The turret turns on a robot arm's base and carries its shoulder.

Datum: base axis and hub top; x forward, y left, z up.
- Hub: 54 mm across; six M4 threads on a 42 mm circle from 30°; three 5 mm dowels, 8 mm proud, on that circle at 0, 120 and 180°.
- Shoulder axis: x 20, z 42. The arm turns there, 28.5 mm in radius, within y ±34.
- Right: a six-toothed metal hub, 43 mm across, y −36.5 to −42, with a 34 mm boss inward; its notches are 9 mm wide and 17.2 mm from the axis.
- Left: a removable 9 mm cheek from y 35; two M4 at x −8 and 30, z 5; a 5 mm peg at x 11.
- Right cap: 2.2 mm screws at x −2 and 36, z 19.
- Stop at ±155° on a fixed front ear, ±7° wide, radius to 48.5, z −7.8 to −4.8.
- Shed spills outside an 83.6 mm lip below.
- Loads: 25 N m tilt; 30 N m peak, both axes.

Base plate, right cheek and stop are one PA12 print, built on its cheek; the left cheek stays separate so the arm can be lifted out.

The toothed hub drops into a matching bed from outside, against a 1.5 mm ledge, with 0.15 mm of epoxy round it. Six flanks share the 30 N m peak at 11 MPa.

At the base, the dowels take the turning torque. They are unevenly spaced, and lie 25.2, 18.5 and 14 mm from their common centre. The one at 0° bears most: 30 x 0.0252 / (0.0252² + 0.0185² + 0.014²) = 644 N, or 16 MPa on 5 x 8 mm. Their holes are drilled after printing. The six M4 screws hold the tilt, which the shoulder's peak raises to about 30 N m: at most 4 x 30 / (6 x 0.042) = 476 N each. Washers spread that to 10 MPa on 7 mm of nylon.

The floor lies 1.5 mm under the turning arm. Below the rear, a lug spans ±18°, so it meets the ear at 180 − 18 − 7 = 155° either way. The rim reaches 49 mm fore and aft and 44 mm at the sides, on the left with the cheek in place, which is beyond the lip. The left cheek sits in a rebate, on two M4 inserts and its peg.

CAD program (CadQuery, mm):

```python
"""Turret. The origin lies on the base axis, 79 mm below the hub's top."""

import math
import cadquery as cq

SHOULDER_X, SHOULDER_Z = 20, 121
FIT, LEAD = 0.15, 0.5                       # play a side on printed seats; lead-in chamfer
CLEAR = {2.2: 2.6, 3: 3.4, 4: 4.5, 5: 5.5}  # clearance holes
TAPPING_PILOT = 1.7
INSERT_LENGTH = {3: 6, 4: 8}
WASHER_D = {3: 7, 4: 9}
PEG_D, PEG_H, PEG_PLAY = 5, 3, 0.5
NYLON_PLAY = 0.05                           # round a dowel in a hole that is drilled in a print
LIFT_DRUM = 60
OUTPUT_PROUD = 1
EAR_R = 28.5
EAR_T = 4
CHEEK_GAP, CHEEK_T, BOSS_D = 1, 9, 34
HINGE_GRIP = 11
STAR_D, STAR_T, STAR_ROOT, STAR_NOTCH, STAR_CORNER = 43, 5.5, 17.2, 9, 2.5  # the drive hub's six teeth press the nylon with 9 MPa at 24 N m
HUB_D = 54
HUB_TOP = 79
TURRET_PCD = 42
TURRET_Z, TURRET_FLOOR, TURRET_RIM, TURRET_R, TURRET_FRONT, TURRET_BLEND = 77, 91, 95, 49, 42, 12
TURRET_SCREWS, TURRET_PEG, TURRET_GRIP = [(-8, 84), (30, 84)], (11, 84), 7
TURRET_DOWEL, TURRET_DOWEL_ANGLES = (5, 16), (0, 120, 180)  # they carry the base's torque, and fit one way only
TURN_STOP = 155
STOP_R, STOP_EAR_HALF, STOP_LUG_H = (42.5, 48.5), 7, 5.8  # a lug under the turret meets the fixed front ear
TURRET_CAP_SCREWS = [(-2, 98), (36, 98)]

inner = LIFT_DRUM / 2 + EAR_T + CHEEK_GAP
outer = inner + CHEEK_T


def polar(r, angle):
    return r * math.cos(math.radians(angle)), r * math.sin(math.radians(angle))


def side_view(y, x=0, z=0):
    """The plane of a side view (x, z); it extrudes toward -y."""
    return cq.Workplane("XZ", origin=(x, y, z))


def tangent(r, point, way):
    """Where a line from the point touches a circle about the origin."""
    return polar(r, math.degrees(math.atan2(point[1], point[0]) + way * math.acos(r / math.hypot(*point))))


def sector(r0, r1, middle, half):
    """A part of a ring, between two radii, on the turret's underside."""
    a, b = middle - half, middle + half
    return (
        cq.Workplane("XY", origin=(0, 0, TURRET_Z))
        .moveTo(*polar(r0, a))
        .lineTo(*polar(r1, a))
        .threePointArc(polar(r1, middle), polar(r1, b))
        .lineTo(*polar(r0, b))
        .threePointArc(polar(r0, middle), polar(r0, a))
        .close()
    )


def turret_cheek():
    """The plate of the right cheek, with its outer edge bevelled; at the back it sweeps out onto the turret's rim."""
    corners = [(-20, TURRET_RIM + 2), (-20, TURRET_Z), (TURRET_FRONT - 4, TURRET_Z), (TURRET_FRONT + 6, TURRET_FLOOR + 2)]
    corners = [(x - SHOULDER_X, z - SHOULDER_Z) for x, z in corners]
    start, end = tangent(EAR_R, corners[0], -1), tangent(EAR_R, corners[-1], 1)
    plate = (
        side_view(-inner, SHOULDER_X, SHOULDER_Z)
        .polyline([start, *corners, end])
        .threePointArc((0, EAR_R), start)
        .close()
        .extrude(CHEEK_T)
        .faces("<Y")
        .edges()
        .filter(lambda e: e.Center().z > TURRET_RIM)
        .chamfer(2.5)
    )
    blend = (
        side_view(-inner)
        .moveTo(-16, TURRET_RIM + TURRET_BLEND)
        .lineTo(-10, TURRET_RIM)
        .lineTo(-20 - TURRET_BLEND, TURRET_RIM)
        .lineTo(-20 - TURRET_BLEND, TURRET_RIM + 1)
        .radiusArc((-16, TURRET_RIM + TURRET_BLEND), -1.5 * TURRET_BLEND)
        .close()
        .extrude(CHEEK_T)
        .intersect(cq.Workplane("XY").circle(TURRET_R - 2).extrude(SHOULDER_Z))
    )
    return plate.union(blend)


def star_seat():
    """The bed of a drive hub in a right cheek; epoxy fills its play."""
    y = -(LIFT_DRUM / 2 + OUTPUT_PROUD + HINGE_GRIP - STAR_T)
    notches = (
        side_view(y, SHOULDER_X, SHOULDER_Z)
        .polarArray(STAR_ROOT + FIT + STAR_NOTCH / 2, 30, 360, 6)
        .rect(STAR_NOTCH, STAR_NOTCH - 2 * FIT)
        .extrude(CHEEK_T)
        .edges("|Y")
        .fillet(STAR_CORNER - FIT)
    )
    star = side_view(y, SHOULDER_X, SHOULDER_Z).circle(STAR_D / 2 + FIT).extrude(CHEEK_T).cut(notches)
    boss = side_view(-inner, SHOULDER_X, SHOULDER_Z).circle(BOSS_D / 2 + FIT).extrude(CHEEK_T)
    return boss.union(star)


def hub_seat():
    r = HUB_D / 2 + FIT
    return (
        cq.Workplane("XZ")
        .polyline([(0, TURRET_Z), (r + LEAD, TURRET_Z), (r, TURRET_Z + LEAD), (r, HUB_TOP), (0, HUB_TOP)])
        .close()
        .revolve(360, (0, 0), (0, 1))
    )


def dowel_holes():
    """Blind holes that end in the drill's point."""
    d, depth = TURRET_DOWEL[0] + NYLON_PLAY, TURRET_DOWEL[1] / 2 + 0.5
    drill = (
        cq.Workplane("XZ")
        .polyline([(0, 0), (d / 2 + 0.3, 0), (d / 2, 0.3), (d / 2, depth), (0, depth + 0.3 * d)])
        .close()
        .revolve(360, (0, 0), (0, 1))
        .val()
    )
    return (
        cq.Workplane("XY", origin=(0, 0, HUB_TOP))
        .pushPoints([polar(TURRET_PCD / 2, angle) for angle in TURRET_DOWEL_ANGLES])
        .eachpoint(lambda loc: drill.moved(loc))
    )


def screw_holes():
    """Clearance holes under the screws' washers, counterbored above them."""
    grip = (
        cq.Workplane("XY", origin=(0, 0, HUB_TOP))
        .polarArray(TURRET_PCD / 2, 30, 360, 6)
        .circle(CLEAR[4] / 2)
        .extrude(TURRET_GRIP)
    )
    above = (
        cq.Workplane("XY", origin=(0, 0, HUB_TOP + TURRET_GRIP))
        .polarArray(TURRET_PCD / 2, 30, 360, 6)
        .circle((WASHER_D[4] + 0.6) / 2)
        .extrude(10)
    )
    return grip.union(above)


def peg_hole():
    r, depth = (PEG_D + PEG_PLAY) / 2, PEG_H + 0.5
    return (
        cq.Workplane("XY", origin=(TURRET_PEG[0], inner, TURRET_PEG[1]))
        .polyline([(0, 0), (r + 0.3, 0), (r, -0.3), (r, -depth), (0, -depth)])
        .close()
        .revolve(360, (0, 0), (0, 1))
    )


def make_turret():
    height = TURRET_RIM - TURRET_Z
    base = cq.Workplane("XY", origin=(0, 0, TURRET_Z))
    body = (
        base.circle(TURRET_R)
        .extrude(height)
        .union(base.box(TURRET_FRONT - 4, 2 * outer, height, centered=(False, True, False), combine=False))
        .intersect(base.box(2 * TURRET_R, 2 * outer, height, centered=(True, True, False), combine=False))
        .faces(">Z")
        .edges("%CIRCLE")
        .edges("<X")
        .chamfer(1.5)
    )
    floor = (
        side_view(inner)
        .polyline([(-30, TURRET_RIM), (-14, TURRET_FLOOR), (50, TURRET_FLOOR), (50, TURRET_RIM)])
        .close()
        .extrude(2 * inner)
    )
    # rebate for the left cheek
    rebate = cq.Workplane("XY", origin=(-20 - FIT, inner, TURRET_Z)).box(70 + FIT, CHEEK_T, height, centered=False)
    body = body.cut(floor).cut(rebate).union(turret_cheek())

    body = body.cut(hub_seat())
    body = body.cut(cq.Workplane("XY", origin=(0, 0, HUB_TOP + 3)).circle(13).extrude(TURRET_RIM - HUB_TOP - 3))
    body = body.cut(sector(HUB_D / 2 + 3, STOP_R[0] - 1, 180, 45).extrude(TURRET_FLOOR - TURRET_Z))  # its tail is hollow from below
    body = body.cut(screw_holes()).cut(dowel_holes())
    body = body.union(sector(*STOP_R, 180, 180 - TURN_STOP - STOP_EAR_HALF).extrude(-STOP_LUG_H))

    body = body.cut(star_seat())
    body = body.cut(side_view(inner).pushPoints(TURRET_SCREWS).circle((4 + 1) / 2).extrude(INSERT_LENGTH[4] + 1.5))
    body = body.cut(peg_hole())
    return body.cut(side_view(-outer).pushPoints(TURRET_CAP_SCREWS).circle(TAPPING_PILOT / 2).extrude(-8.2))


result = make_turret()
```
